- Removable cover over the equipment openings in the back wall of a small forklift, where loads and hands come close.
- Datum: the truck's centre line and its fork tops (z = 0), in mm.
- Openings: x = 43 to 252 on both sides, z = 380 to 664, and a slot for the pump below, x = 96 to 190, from z = 102 up.
- M4 threads in the wall: (±265, 390), (±265, 520), (±200, 675), (0, 675), (0, 390), (143, 91), (201, 240).
- The battery's flange fills x = −193 to 83 up to z = 365, and must come out with the cover on.
- The wall is 564 wide up to z = 528, then narrows to 508 at z = 687.
- The electronics need air in low and out high; fingers must stay out.
- 300 a year.

The battery decides the outline. The cover's main field starts at z = 370, 5 mm above the battery's flange. One leg runs down at the right from x = 87, 4 mm beside it, to close the pump's slot. The battery therefore slides out without touching a cover screw.

It carries nothing, so a flat sheet of 1.52 mm DC01 does, held by ten screws in 4.5 mm holes. The wall behind keeps it flat, and folded edges would only stand out toward the load. The upper corners follow the wall's taper and stay inside its outline.

Air passes through 40 slots of 45 × 4 mm, about 70 cm² in all. Half lie low on the equipment openings and half high, so warm air draws cool air in. A finger doesn't pass 4 mm.

Outline, holes and slots are laser-cut in one go. The edges are brushed before powder coating.

The part in FreeCAD (millimetres):

```python
"""Rear cover, drawn flat: x runs from the truck's centre line, and y upward, with the fork tops at y = 110."""

import math

import FreeCAD as App
import Part
from FreeCAD import Vector

T1_5 = 1.52
SIDES = (-1, 1)
CLEAR = {3: 3.4, 4: 4.5, 5: 5.5, 6: 6.6, 8: 9, 10: 11}
KNEE_Z = 638
PUMP_X = 143
REAR_SCREWS = [(s * 265, z) for s in SIDES for z in (500, 630)] + [(x, 785) for x in (-200, 0, 200)] + [(0, 500), (PUMP_X, 201), (201, 350)]


def rounded(corners):
    """A polygon of corners (x, y, radius)."""
    arcs = []
    for i, (x, y, radius) in enumerate(corners):
        corner = Vector(x, y, 0)
        before = corners[i - 1]
        after = corners[(i + 1) % len(corners)]
        u = (Vector(before[0], before[1], 0) - corner).normalize()
        v = (Vector(after[0], after[1], 0) - corner).normalize()
        half = u.getAngle(v) / 2
        setback = radius / math.tan(half)
        middle = (u + v).normalize() * (radius / math.sin(half) - radius)
        arcs.append((corner + u * setback, corner + middle, corner + v * setback))
    edges = []
    for i, (start, middle, end) in enumerate(arcs):
        edges.append(Part.Arc(start, middle, end).toShape())
        edges.append(Part.LineSegment(end, arcs[(i + 1) % len(arcs)][0]).toShape())
    return Part.Face(Part.Wire(edges))


def flat_plate(outline, thickness, holes=()):
    """A plate on z = 0 with through holes (x, y, diameter)."""
    plate = outline.extrude(Vector(0, 0, thickness))
    return plate.cut([Part.makeCylinder(d / 2, thickness + 2, Vector(x, y, -1)) for x, y, d in holes])


def upright_slot(x, y, length, width, thickness):
    """A cutter for a round-ended slot along y, centred on (x, y)."""
    r = width / 2
    h = length / 2 - r
    a, b = Vector(x + r, y - h, -1), Vector(x + r, y + h, -1)
    c, d = Vector(x - r, y + h, -1), Vector(x - r, y - h, -1)
    wire = Part.Wire([
        Part.LineSegment(a, b).toShape(),
        Part.Arc(b, Vector(x, y + h + r, -1), c).toShape(),
        Part.LineSegment(c, d).toShape(),
        Part.Arc(d, Vector(x, y - h - r, -1), a).toShape(),
    ])
    return Part.Face(wire).extrude(Vector(0, 0, thickness + 2))


outline = rounded([(-275, 480, 6), (PUMP_X - 56, 480, 4), (PUMP_X - 56, 192, 6), (PUMP_X + 68, 192, 6), (PUMP_X + 68, 480, 4), (275, 480, 6), (275, KNEE_Z, 6), (248, 793, 10), (-248, 793, 10), (-275, KNEE_Z, 6)])
cover = flat_plate(outline, T1_5, [(x, z, CLEAR[4]) for x, z in REAR_SCREWS])
vents = [upright_slot(s * 140 + (i - 4.5) * 14, z, 45, 4, T1_5) for s in SIDES for z in (535, 730) for i in range(10)]
cover = cover.cut(vents)

result = cover
Part.show(result)
```
